We need the upper torso of a test dummy that wears an assistive jacket. Heights are from the dummy's foot, x from its middle, and the chest faces −y.

It stands on a hip piece at 250 mm. That piece has four screw holes for M4 from below, at x ±88 and y −80 and 58, each with a socket 12.6 mm wide and 2 mm deep. The body is about 289 × 206 mm there and 316 × 239 mm at 316 mm, and ends in a neck near 616 mm.

Each shoulder hangs on a metal bracket 36 mm wide and 15 mm thick. Its underside is at 462 mm, and it reaches from x 112 outward to the joint at 195. It has M5 threads at x 125 and 153, y 0, open upward. A push on the arm, with test weights on it, brings 57 N·m into it. The arms need open sides beyond x 168. It is used indoors; 20 a year.

The shape is a closed body with brackets inside it, and at 20 a year a mould can't pay, so I sinter it in PA12. A 3 mm wall keeps it light.

At the waist a 6 mm flange stiffens the open edge. Four 12 mm bosses stand 2 mm below it and drop into the hip's sockets, so the halves are located before the screws go in. Their holes are for M4 inserts that are melted in. They are 5.6 mm wide, because 5 mm would be 0.6 mm too narrow for the usual ones, and this leaves 3.2 mm of nylon round them.

The 57 N·m decides the shoulders. Each bracket lies with its upper half in a channel 36.6 mm wide, under a solid pad between two 4 mm ribs that run front to back. The screws go in from above through 11 mm counterbores and clamp 10 mm of nylon, not the bare wall.

The armholes cut the curved wall aslant, which would leave a feather edge, so the wall's inner half is cut back to a blunt land. The neck has a 7 mm rounded edge and a blind hole of 42 mm.

The part in CadQuery (millimetres):

```python
"""Chest shell."""

import math
import cadquery as cq

RIGHT, LEFT = -1, 1  # the wearer's sides, as signs of x
TORSO = [  # z, half width, front, back, fullness in front, fullness behind
    (-12, 167, -124, 113, 2.5, 2.5),
    (50, 163, -118, 108, 2.5, 2.5),
    (100, 153, -114, 100, 2.5, 2.6),
    (150, 144, -113, 93, 2.5, 2.7),
    (205, 142, -113, 91, 2.6, 2.9),
    (260, 145, -114, 92, 2.7, 2.9),
    (286, 151, -128, 95, 3.0, 2.8),
    (316, 158, -141, 98, 3.2, 2.7),
    (350, 165, -140, 101, 3.0, 2.6),
    (385, 178, -127, 102, 2.7, 2.6),
    (420, 195, -108, 100, 2.5, 2.5),
    (455, 199, -89, 94, 2.4, 2.4),
    (485, 189, -72, 83, 2.3, 2.3),
    (503, 172, -63, 74, 2.2, 2.2),
    (518, 147, -57, 66, 2.0, 2.0),
    (529, 113, -54, 61, 2.0, 2.0),
    (537, 80, -52, 58, 2.0, 2.0),
    (547, 61, -50, 55, 2.1, 2.1),
    (570, 53, -46, 50, 2.2, 2.2),
    (598, 45, -40, 43, 2.2, 2.2),
    (618, 33, -31, 34, 2.1, 2.1),
    (634, 20, -22, 25, 2.0, 2.0),
]
AROUND = 48  # points round a section
TORSO_WALL = 3
BULKHEAD = 4
RIM_CUT = 10  # the length of the cut that blunts the rims at the armholes
WAIST_Z, CHEST_HALF, FLANGE_W, FLANGE_T = 250, 168, 30, 6
WAIST_SCREWS = [(x, y) for x in (-88, 88) for y in (-80, 58)]
NECK_Z, NECK_TILT, NECK_HOLE, NECK_R = 616, 14, 42, 7
SHOULDER_X = 195
SHOULDER_Z = 436
LIFT_HIGH = 108
BAR_W = 25
YOKE_HALF = 18
YOKE_WEB = 6
YOKE_ROOF = round(YOKE_HALF * math.tan(math.radians(LIFT_HIGH - 90)) + BAR_W / 2 / math.cos(math.radians(LIFT_HIGH - 90)), 1)
YOKE_TOP = YOKE_ROOF + YOKE_WEB
BRACKET_L, BRACKET_W, BRACKET_Z, BRACKET_SCREWS, PAD_FROM, CHEST_RIB = 83, 36, YOKE_TOP + 1, (-70, -42), 31, 4
BRACKET_T = 15
BRACKET_GRIP = 10
OVER_TOP = 560


def block(x0, x1, y0, y1, z0, z1, plane="XY"):
    return cq.Workplane(plane).transformed(offset=(x0, y0, z0)).box(x1 - x0, y1 - y0, z1 - z0, centered=False)


def rods(d, points, z0, z1, plane="XY"):
    return cq.Workplane(plane).workplane(offset=z0).pushPoints(points).circle(d / 2).extrude(z1 - z0)


def even(rows, count):
    """Rows at even steps, on curves that pass through the given ones and never overshoot them."""
    steps = [math.hypot(b[0] - a[0], b[1] - a[1]) for a, b in zip(rows, rows[1:])]
    rates = [[(v - u) / h for u, v in zip(a, b)] for a, b, h in zip(rows, rows[1:], steps)]
    slopes = [rates[0], *([2 * p * q / (p + q) if p * q > 0 else 0 for p, q in zip(a, b)] for a, b in zip(rates, rates[1:])), rates[-1]]
    out = []
    for i in range(count):
        s, k = i * sum(steps) / (count - 1), 0
        while k < len(steps) - 1 and s > steps[k]:
            s, k = s - steps[k], k + 1
        t, h = s / steps[k], steps[k]
        out.append([(1 + 2 * t) * (1 - t) ** 2 * a + t * (1 - t) ** 2 * h * p + t * t * (3 - 2 * t) * b + t * t * (t - 1) * h * q
                    for a, b, p, q in zip(rows[k], rows[k + 1], slopes[k], slopes[k + 1])])
    return out


def row_at(rows, z):
    fine = even(rows, 400)
    a, b = next((a, b) for a, b in zip(fine, fine[1:]) if b[0] >= z)
    return [u + (v - u) * (z - a[0]) / (b[0] - a[0]) for u, v in zip(a, b)]


def turns(count=AROUND):
    return [math.radians(70 + 360 * k / count) for k in range(count)]


def oval(z, x0, x1, y0, y1, front=2, back=2, count=AROUND):
    """Points round a level section; a fullness of 2 is an ellipse."""
    points = []
    for t in turns(count):
        c, s = math.cos(t), math.sin(t)
        n = (front + back) / 2 + (back - front) / 2 * s
        r = (abs(c) ** n + abs(s) ** n) ** (-1 / n)
        points.append(cq.Vector((x0 + x1 + (x1 - x0) * r * c) / 2, (y0 + y1 + (y1 - y0) * r * s) / 2, z))
    return points


def torso_ring(row, grow=0, count=AROUND):
    z, half, front, back, *fullness = row
    return oval(z, -half - grow, half + grow, front - grow, back + grow, *fullness, count)


def grown(rings, height):
    """The rings moved outward, square to their surface; the first and the last stay flat."""
    out = []
    for i, ring in enumerate(rings):
        flat = (ring[AROUND // 3] - ring[0]).cross(ring[2 * AROUND // 3] - ring[0])
        along = [rings[i + 1][k] - rings[i - 1][k] if 0 < i < len(rings) - 1 else flat for k in range(AROUND)]
        out.append([p + (ring[(k + 1) % AROUND] - ring[k - 1]).cross(along[k]).normalized() * height for k, p in enumerate(ring)])
    return out


def closed(ring):
    return cq.Wire.assembleEdges([cq.Edge.makeSpline(ring, periodic=True, parameters=list(range(len(ring) + 1)))])


def lofted(rings, height):
    return cq.Solid.makeLoft([closed(ring) for ring in grown(rings, height)])


def torso(height):
    """The torso's form, that far above the mannequin's surface."""
    return lofted([torso_ring(row) for row in even(TORSO, 48)], height)


def flange(z0, z1, width=FLANGE_W):
    """A level rim inside the torso's wall."""
    row = row_at(TORSO, (z0 + z1) / 2)
    rim = cq.Face.makeFromWires(closed(torso_ring([z0, *row[1:]], -TORSO_WALL / 2)), [closed(torso_ring([z0, *row[1:]], -width))])
    return cq.Solid.extrudeLinear(rim, cq.Vector(0, 0, z1 - z0))


def rim_cut(middle, wall, x, heading):
    """Where a plane cuts a shell aslant, the wall's inner half is cut back along a heading, so the rim ends in a land and not in a feather edge."""
    section = cq.Face.makePlane(1000, 1000, (x, 0, 400), (1, 0, 0)).intersect(middle).Wires()[0]
    points = section.positions([t / math.tau % 1 for t in turns()])
    opening = cq.Face.makeFromWires(closed([p - heading * wall for p in points]))
    return cq.Solid.extrudeLinear(opening, heading * RIM_CUT)


neck = cq.Plane(cq.Location((0, 0, NECK_Z), (1, 0, 0), NECK_TILT))
roof = SHOULDER_Z + BRACKET_Z + BRACKET_T
middle = torso(-TORSO_WALL / 2)
inside = cq.Workplane(obj=torso(-TORSO_WALL)).cut(block(-80, 80, -80, 80, -BULKHEAD, 60, neck))

part = (
    cq.Workplane(obj=torso(0))
    .intersect(block(-CHEST_HALF, CHEST_HALF, -200, 200, WAIST_Z, 700))
    .cut(block(-80, 80, -80, 80, 0, 60, neck))
    .faces(">Z").edges().fillet(NECK_R)
    .cut(inside)
    .union(rods(NECK_HOLE + 2 * TORSO_WALL, [(0, 0)], -30, -1, neck))
    .cut(rods(NECK_HOLE, [(0, 0)], -30 + TORSO_WALL, 1, neck))
    .union(flange(WAIST_Z, WAIST_Z + FLANGE_T))
    .union(rods(12, WAIST_SCREWS, WAIST_Z - 2, WAIST_Z + 11))
    .cut(rods(5.6, WAIST_SCREWS, WAIST_Z - 2, WAIST_Z + 11))  # for M4 inserts, melted in
)
for side in (RIGHT, LEFT):  # the armholes
    part = part.cut(rim_cut(middle, TORSO_WALL, side * CHEST_HALF, cq.Vector(-side, 0, 0)))

for side in (RIGHT, LEFT):  # under each shoulder, a channel between two ribs takes the bracket
    shoulder = cq.Plane((side * SHOULDER_X, 0, SHOULDER_Z), (side, 0, 0), (0, 0, 1))
    pad = block(-BRACKET_L, -PAD_FROM, -BRACKET_W / 2 - 3, BRACKET_W / 2 + 3, BRACKET_Z + BRACKET_T / 2, 120, shoulder)
    for x in (-BRACKET_L, -PAD_FROM - CHEST_RIB):
        pad = pad.union(block(x, x + CHEST_RIB, -120, 120, BRACKET_Z + BRACKET_T / 2, 120, shoulder))
    screws = [(side * (SHOULDER_X + x), 0) for x in BRACKET_SCREWS]
    part = (
        part.union(pad.intersect(middle))
        .cut(block(-BRACKET_L - 1, 0, -BRACKET_W / 2 - 0.3, BRACKET_W / 2 + 0.3, BRACKET_Z, BRACKET_Z + BRACKET_T, shoulder))
        .cut(rods(5.5, screws, roof, OVER_TOP))
        .cut(rods(11, screws, roof + BRACKET_GRIP, OVER_TOP))
    )

result = part
```
